A carriage runs along the front of a bridge, but its ball screw lies behind. This part links the ball nut to the carriage over the top. Origin: the screw's axis.

- The nut's body is 28 mm in diameter and 40 mm long. Its flange has four M5 clearance holes on a 38 mm circle, at 45°.
- The bridge begins 32 mm ahead of the axis, and its top lies 40 mm above it.
- The carriage's flat back is 110 mm ahead. Above the bridge, the free height ends at 76 mm, under another plate. Screws can be driven from the carriage's front.
- Thrust along the screw is up to 2,150 N if the carriage jams; in normal work it is a few hundred.
- The link must not touch the bridge anywhere along its 300 mm of travel.
- 150 needed a year.

The thrust acts 110 mm behind the carriage, so the arm is mainly a beam bent sideways. I mill the yoke in one piece from 6061-T6 plate, 40 mm wide along the screw, which also supports the nut's whole body.

The arm occupies 44 to 74 mm above the axis. That clears the bridge by 4 mm and the plate above by 2 mm. Its section is 30 × 40 mm, and a jam bends it with 2,150 × 110 = 237 N m. Over 8,000 mm³ that is 30 MPa, so the arm survives.

The front end has four M5 threads, 24 mm apart along the travel and 16 mm in height. In a jam the hardest loaded screw sees about 3.5 kN, but friction alone can't hold the twist. The thrust acts 59 mm below the arm's middle, which makes 2,150 × 59 = 127 N m. Four screws of class 8.8, tightened to about 7 kN each and 14.4 mm from their centre, hold only about 60 N m at a friction of 0.15. With screws alone the yoke would turn in their clearance and tilt the nut on its screw.

So the front end also has two 8 mm dowel holes, midway between the screws along the travel, at 51 and 67 mm above the axis. They are reamed together with the carriage, 12 mm deep in the arm and through the carriage's 12 mm wall; in the arm they are drilled 3 mm deeper, for the reamer's tip. I ask the carriage's designer for the two matching holes. Dowels 24 mm long, pressed in from the carriage's front, end flush with its wall. Even without friction the lower dowel then takes 127 N m / 16 mm + 2,150 N / 2 = 9.0 kN, which presses on the aluminium with 94 MPa; the upper one takes 6.9 kN.

The nut sits in a 28 mm bore with four M5 threads round it. An 8 mm radius eases the inner corner, where arm and nut housing meet.

CAD program (build123d, mm):

```python
"""Yoke. Reaches from the carriage's back over the bridge to the X nut.
Here x points up, y to the back, and z along the screw; the nut's flange lies on z = 0."""

import math
from build123d import *

BLOCK = {20: (44, 77.5, 30, 4.6, 32, 36, 5, 6), 15: (34, 61.4, 28, 4.3, 26, 26, 4, 5), 12: (27, 45.4, 13, 3, 20, 20, 3, 3.5), 9: (20, 39.9, 10, 2, 15, 16, 3, 3)}
AXIS_H = 32
NUT = (28, 40, 48, 40, 38, 5)  # body, its length, flange, across flats, screw circle, screw
GANTRY_Y = 575
BRIDGE_Y = GANTRY_Y + 45
BRIDGE_W = 50
CARRIAGE_Y = BRIDGE_Y - BLOCK[15][2]
YOKE_Z = (44, 74)
YOKE_SCREWS = [(x, z) for x in (-12, 12) for z in (51, 67)]
YOKE_DOWELS = [(0, z) for z in (51, 67)]  # they hold the twist of a jam, which the screws' friction can't
METRIC = {3: (0.5, 3.4, 6.5, 3.5, 5.5, 2.5), 4: (0.7, 4.5, 8, 4.5, 7, 3), 5: (0.8, 5.5, 10, 5.5, 8.5, 4),
          6: (1, 6.6, 11, 6.5, 10, 5), 8: (1.25, 9, 15, 8.5, 13, 6), 10: (1.5, 11, 18, 10.5, 16, 8)}
LEAD_IN = 0.5
UP = (0, 0, 1)
FRONT = (0, -1, 0)
ORIGIN = [(0, 0, 0)]
UNDER_TOP = (Align.CENTER, Align.CENTER, Align.MAX)


def facing(points, way):
    return [Plane(point, z_dir=way).location for point in points]


def drill(points, way, d, depth):
    """Holes into the face that looks along way."""
    with Locations(*facing(points, way)):
        Cylinder(d / 2, depth, align=UNDER_TOP, mode=Mode.SUBTRACT)


def tap(points, way, m, depth):
    """Blind threads, with the core hole three pitches deeper."""
    pitch = METRIC[m][0]
    drill(points, way, m, depth)
    drill(points, way, round(m - pitch, 1), depth + 3 * pitch)


def countersink(points, way, d, across):
    with Locations(*facing(points, way)):
        Cone(d / 2, across / 2, (across - d) / 2, align=UNDER_TOP, mode=Mode.SUBTRACT)


def seat(points, way, d, depth):
    """A bore that fits, with its lead-in."""
    drill(points, way, d, depth)
    countersink(points, way, d, d + 2 * LEAD_IN)


def blend(before, corner, after, radius):
    """Start, middle and end of the arc that rounds a corner."""
    u, v = (before - corner).normalized(), (after - corner).normalized()
    half = math.radians(u.get_angle(v)) / 2
    leg = radius / math.tan(half)
    return corner + u * leg, corner + (u + v).normalized() * (radius / math.sin(half) - radius), corner + v * leg


def outline(corners, mode=Mode.ADD):
    """A face from corners (x, y) or (x, y, radius)."""
    points = [Vector(c[0], c[1]) for c in corners]
    arcs = [blend(points[k - 1], p, points[(k + 1) % len(points)], c[2]) if c[2:] else (p, None, p) for k, (p, c) in enumerate(zip(points, corners))]
    edges = []
    for arc, following in zip(arcs, arcs[1:] + arcs[:1]):
        if arc[1] is not None:
            edges.append(Edge.make_three_point_arc(*arc))
        if (following[0] - arc[2]).length > 1e-6:
            edges.append(Edge.make_line(arc[2], following[0]))
    face = Face(Wire(edges))
    add(face if face.normal_at().Z > 0 else -face, mode=mode)


def at_height(points, z):
    return [(x, y, z) for x, y in points]


def nut_holes(nut):
    """The screws of a ball nut: at 45 degrees on NUT, at 30 on any other."""
    turn = math.radians(45 if nut is NUT else 30)
    return [(sx * nut[4] / 2 * math.cos(turn), sy * nut[4] / 2 * math.sin(turn)) for sx in (-1, 1) for sy in (-1, 1)]


def nut_seat(nut):
    """The bore for a ball nut whose flange lies on z = 0."""
    seat(ORIGIN, UP, nut[0], nut[1])
    tap(at_height(nut_holes(nut), 0), UP, nut[5], 12 if nut is NUT else 8)


YOKE_REACH = CARRIAGE_Y - BRIDGE_Y - BRIDGE_W - AXIS_H

low, top = YOKE_Z
with BuildPart() as p:
    with BuildSketch():
        outline([(-26, -22, 3), (low, -22, 8), (low, YOKE_REACH), (top, YOKE_REACH), (top, 22, 12), (-26, 22, 3)])
    extrude(amount=-NUT[1])
    nut_seat(NUT)
    tap([(z, YOKE_REACH, x - NUT[1] / 2) for x, z in YOKE_SCREWS], FRONT, 5, 11)
    dowels = [(z, YOKE_REACH, x - NUT[1] / 2) for x, z in YOKE_DOWELS]
    drill(dowels, FRONT, 8, 12)  # reamed together with the carriage
    drill(dowels, FRONT, 7.8, 15)  # room for the reamer's tip

result = p.part
```
